Each driven wheel of a warehouse robot needs a tread. The rim is an aluminium ring, 113 mm in diameter and 30 mm wide. It has two grooves, each 4 mm wide and 1.5 mm deep, which start 5 and 21 mm from its inner face. The axle runs 62.5 mm above a smooth, dry, dusty deck.

One wheel carries up to 130 N on the move and 225 N at rest, runs at up to 3 m/s and passes on up to 4 N m when it starts or brakes. The tread must run true to the rim's bore and must not creep round or off the rim. For a change, rim and tread drop together through an opening of 128 × 50 mm. We need 2,000 a year.

The axle height sets the outside at 125 mm, which leaves 6 mm of tread over the rim and 1.5 mm to spare on each side in the opening. The tread uses the rim's full 30 mm of width.

TPU is moulded straight onto the primed rim. The mould can centre on the rim's bore, so the tread runs true to it without being turned afterwards. The material also flows into both grooves, and the two ridges keep the tread from moving sideways even if the bond weakens.

Against creep, 4 N m at a radius of 56.5 mm is 71 N. Spread over about 10,600 mm² of rim, that is under 0.01 MPa, so the bond has ample reserve. Both outer edges are rounded to R3.

The model, in build123d:

```python
"""Tyre."""

from build123d import *

UP = (Align.CENTER, Align.CENTER, Align.MIN)
WHEEL_D = 125
WHEEL_W = 30
TYRE_R = 3
RING_D = 113
RING_GROOVE_ZS, RING_GROOVE_W, RING_GROOVE_D = (5, 21), 4, 110  # they key the tyre to the rim


def rim():
    """The hub ring's blank, with the grooves into which the tyre is moulded."""
    with BuildPart() as blank:
        with BuildSketch(Plane.XZ):
            Rectangle(RING_D / 2, WHEEL_W, align=Align.MIN)
            with Locations(*[(RING_GROOVE_D / 2, z) for z in RING_GROOVE_ZS]):
                Rectangle(RING_D - RING_GROOVE_D, RING_GROOVE_W, align=Align.MIN, mode=Mode.SUBTRACT)
        revolve(axis=Axis.Z)
    return blank.part


hub = rim()
with BuildPart() as tyre:
    Cylinder(WHEEL_D / 2, WHEEL_W, align=UP)
    fillet(tyre.edges().filter_by(GeomType.CIRCLE), TYRE_R)
    add(hub, mode=Mode.SUBTRACT)

result = tyre.part
```
